A rubber safety strip wraps each end of a vehicle and must be backed so firmly that it is the strip that gives way when the vehicle touches someone; with one backing at each end, 120 are needed a year. The strip's flat back is 32 mm high and is glued on: measured from the vehicle's end face and middle, it lies 2 mm inside the face, turns corners of 63 mm radius, and runs along both sides at 386 mm until 120 mm from the face. Two brackets, 95 mm wide and centred 257 mm either side of the middle, hold the backing from a frame tube that begins 40 mm inside the face. A push of 600 N may come from ahead anywhere on this flat back, and the place is wet.

The backing has to follow the strip exactly, so I make it from one flat bar, 30 mm high and 6 thick, bent at two corners to a 57 mm inner radius. At 30 mm it supports nearly all of the strip's 32 mm back, and no steel edge stands out beside the rubber.

The worst push is at a corner, up to 81 mm beyond the outer edge of a bracket. 600 x 81 = 49 N m on a section modulus of 180 mm³ makes 270 MPa. Mild steel would stay bent after such a knock; S355 springs back. Between the brackets, where the bar is built in at both ends of a 419 mm span, the stress is at most about 207 MPa.

The wide radius suits 6 mm steel, which bends to it without cracking. The bar has no holes: brackets are welded behind it and the strip is glued in front. It is painted first, which also keeps rust from creeping under the glue.

The part in CadQuery (millimetres):

```python
"""Bumper carrier."""

import cadquery as cq

BUMPER_X = 398
BUMPER_Y = -10
BUMPER_R = 75
BUMPER_END = 120
BUMPER_FLAT = 12
CARRIER_T = 6
CARRIER_H = 30


def trough(x, y, r):
    """A block from y to the bumper's end, x to either side, with its low corners rounded to r."""
    return (
        cq.Workplane("XY", origin=(0, y, 0))
        .box(2 * x, BUMPER_END - y, CARRIER_H, centered=(True, False, True))
        .edges("|Z and <Y")
        .fillet(r)
    )


CARRIER_X, CARRIER_Y, CARRIER_R = BUMPER_X - BUMPER_FLAT, BUMPER_Y + BUMPER_FLAT, BUMPER_R - BUMPER_FLAT

carrier = trough(CARRIER_X, CARRIER_Y, CARRIER_R).cut(
    trough(CARRIER_X - CARRIER_T, CARRIER_Y + CARRIER_T, CARRIER_R - CARRIER_T)
)

result = carrier
```
